We need the three-sided sheet for the core of a 230 V, 50 Hz mains transformer. It carries flux at about 1.26 T through two coils, and the 1.1 kg core should lose only about 3 W. The coils lie parallel, 38 mm between axes, each 79.2 mm long with a bore 19.5 mm high and 28.58 mm deep at its tightest. A separate flat sheet, 20 x 57 mm, closes the open end, and successive layers face opposite ways.

Two flat pins, 1.5 x 4 mm in section, pass through the closed end and must line the sheets up. Their centres are 6.5 mm in from the end and 22 mm either side of the centreline. Each transformer takes 54 layers, so that is 1,080,000 sheets a year.

The loss limit points to thin, insulated electrical steel. M400-50A loses 4 W/kg at 1.5 T, so at 1.26 T it loses about 4 x (1.26/1.5)² = 2.8 W/kg, or 3.1 W for the core. At over a million a year it is stamped, with the legs along the strip's grain.

The legs are 19 mm wide, which leaves 0.25 mm a side in the bore, and 80 mm long, which gives the coils 0.8 mm of end play. The 19 mm slot between them sets the legs 38 mm apart. The yoke is 20 mm wide, the same as the closing sheet.

The pins measure 4.27 mm across their corners, so round 4.4 mm holes let those corners align the stack. That leaves 4.3 mm of steel to the sheet's edges. Corners have a 0.3 mm radius. With its coat and burr each sheet takes 0.52 mm, so 54 stack to 28.1 mm and enter the 28.58 mm bore.

CAD program (CadQuery, mm):

```python
"""U lamination. Its yoke is at -X; the origin is the middle of the core."""

import cadquery as cq

CORE_L = 120
YOKE = 20
LEG = 19
WINDOW = 19
SHEET_R = 0.3
STACKED = 0.52  # a sheet with its coat and burr; the stack is built to height, with a sheet more or less if the strip asks it
PIN_INSET = 6.5
PIN_HOLE = 4.4  # the pin's corners line the sheets up, and meet their bare edges when the joints are tapped shut
CORE_H = 2 * LEG + WINDOW
PIN_X, PIN_Z = CORE_L / 2 - PIN_INSET, CORE_H / 2 - PIN_INSET

window = cq.Workplane("XY").rect(CORE_L - 2 * YOKE, WINDOW).extrude(STACKED)

result = (
    cq.Workplane("XY")
    .center(-YOKE / 2, 0)
    .rect(CORE_L - YOKE, CORE_H)
    .extrude(STACKED)
    .cut(window)
    .edges("|Z")
    .fillet(SHEET_R)
    .faces(">Z")
    .workplane(origin=(0, 0, 0))
    .pushPoints([(-PIN_X, -PIN_Z), (-PIN_X, PIN_Z)])
    .hole(PIN_HOLE)
)
```
